This sheet fills one half of a screen that turns with a two-station welding wheel and keeps arc light and spatter from the loader. From the wheel's axis and the screen's middle, its tube frame reaches 990 mm up and 1,590 mm out, has uprights every 660 mm, one of them at the middle, and stands on a bar from 80 to 92 mm; the sheet must clear a flange and arm that reach up to 154 mm from the axis between 1,440 and 1,502 mm out, a hub of 110 mm radius beyond, and, when the screen is slid in sideways, the flange's screw heads, 12 mm high and 18 mm wide, whose middles lie 120 mm up. The rim moves at about 1 m/s, people work beside it, and 40 are needed a year.

Steel stands up to spatter, so this is 2 mm S235. It weighs about 22.5 kg and is stitched to a frame with uprights 660 mm apart. Laser cutting gives the stepped edge at no extra cost.

The sheet starts 1 mm from the middle, where an upright backs the joint to its neighbour. Its foot is at 82 mm, which leaves 2 mm of the bar free for the weld. Toward the arm and hub the edge follows the metal at a gap of 8 mm, or 4 mm over the arm: at 1,432 mm before the flange, 158 mm above the arm, and 118 mm above the hub. Little light passes, and nothing rubs.

A notch 6 mm deep and 20 mm high lets the sheet pass the screw heads as the screen is slid in sideways. The free end and the top are broken by 0.5 mm on both sides, because hands come near them.

The model, in OpenSCAD:

```openscad
// Screen sheet, the half on the hub's side (side = -1; 1 would give its neighbour). x runs out from the screen's middle, and y up from the wheel's axis. Its edge follows the beam's flange, the arm and the hub.

$fn = 96;
eps = 0.01;

EDGE_BREAK = 0.5;  // on the free edges of sheets and strips
SKIM = 2;  // depth of the seats that are milled in a plate after welding
PACK_THICK = 2;
CYCLO_OUT_Z = 44;
HUB_TUBE = 220;
FACEPLATE_X = 1170;
HEAD_ARM_FACE = FACEPLATE_X - CYCLO_OUT_Z;
HEAD_ARM_THICK = 40;
HEAD_ARM_BACK = HEAD_ARM_FACE + SKIM - HEAD_ARM_THICK;
ARM_MIDDLE = 150;
TAIL_ARM_FACE = 4100;
TAIL_ARM_THICK = 50;
BEAM = 160;
BEAM_FLANGE = 22;
BEAM_PCD = 260;
BEAM_FROM = HEAD_ARM_FACE + PACK_THICK + BEAM_FLANGE;
BEAM_TO = TAIL_ARM_FACE - PACK_THICK - BEAM_FLANGE;
JOURNAL_FLANGE = 170;
SCREEN_X = 2590;
SCREEN_LONG = 3180;
SCREEN_HIGH = 990;
SCREEN_SHEET = 2;
SCREEN_GAP = 8;  // between the sheet and the metal beside it; over the arm, which is tilted and reaches up to 154, only 4 are left

function polar(radius, angle) = [radius * cos(angle), radius * sin(angle)];

function ring(pcd, count, start = 0) =
    [for (k = [0 : count - 1]) polar(pcd / 2, start + 360 * k / count)];

// A face through corners, all of them rounded.
module rounded_outline(corners, radius) {
    offset(r = radius) offset(delta = -radius)
        offset(r = -radius) offset(delta = radius)
            polygon(corners);
}

BEAM_BOLTS = ring(BEAM_PCD, 8, 22.5);
JOURNAL_FROM = TAIL_ARM_FACE + TAIL_ARM_THICK;
SCREEN_FOOT = BEAM / 2;
side = -1;

near = abs((side > 0 ? BEAM_TO : BEAM_FROM) - SCREEN_X) - SCREEN_GAP;
far = abs((side > 0 ? JOURNAL_FROM : HEAD_ARM_BACK) - SCREEN_X) + SCREEN_GAP;
d = side > 0 ? JOURNAL_FLANGE : HUB_TUBE;
end = SCREEN_LONG / 2;
foot = SCREEN_FOOT + 2;
arm = ARM_MIDDLE + SCREEN_GAP;
hub = d / 2 + SCREEN_GAP;
row = round(max([for (p = BEAM_BOLTS) p[1]]));
notch = [[near, row - 10], [near - 6, row - 10], [near - 6, row + 10], [near, row + 10]];  // it passes the beam's screw heads on its way in

// A block from the origin, with both edges broken at its free end and top.
module broken_block() {
    hull() {
        translate([0, 0, -eps])
            cube([end - EDGE_BREAK - eps, SCREEN_HIGH - EDGE_BREAK - eps, SCREEN_SHEET + 2 * eps]);
        translate([0, 0, EDGE_BREAK + eps])
            cube([end + eps, SCREEN_HIGH + eps, SCREEN_SHEET - 2 * EDGE_BREAK - 2 * eps]);
    }
}

intersection() {
    linear_extrude(SCREEN_SHEET)
        rounded_outline(concat(
            [[1, foot], [near, foot]],
            notch,
            [[near, arm], [far, arm], [far, hub], [end, hub], [end, SCREEN_HIGH], [1, SCREEN_HIGH]]
        ), 2);
    broken_block();
}
```
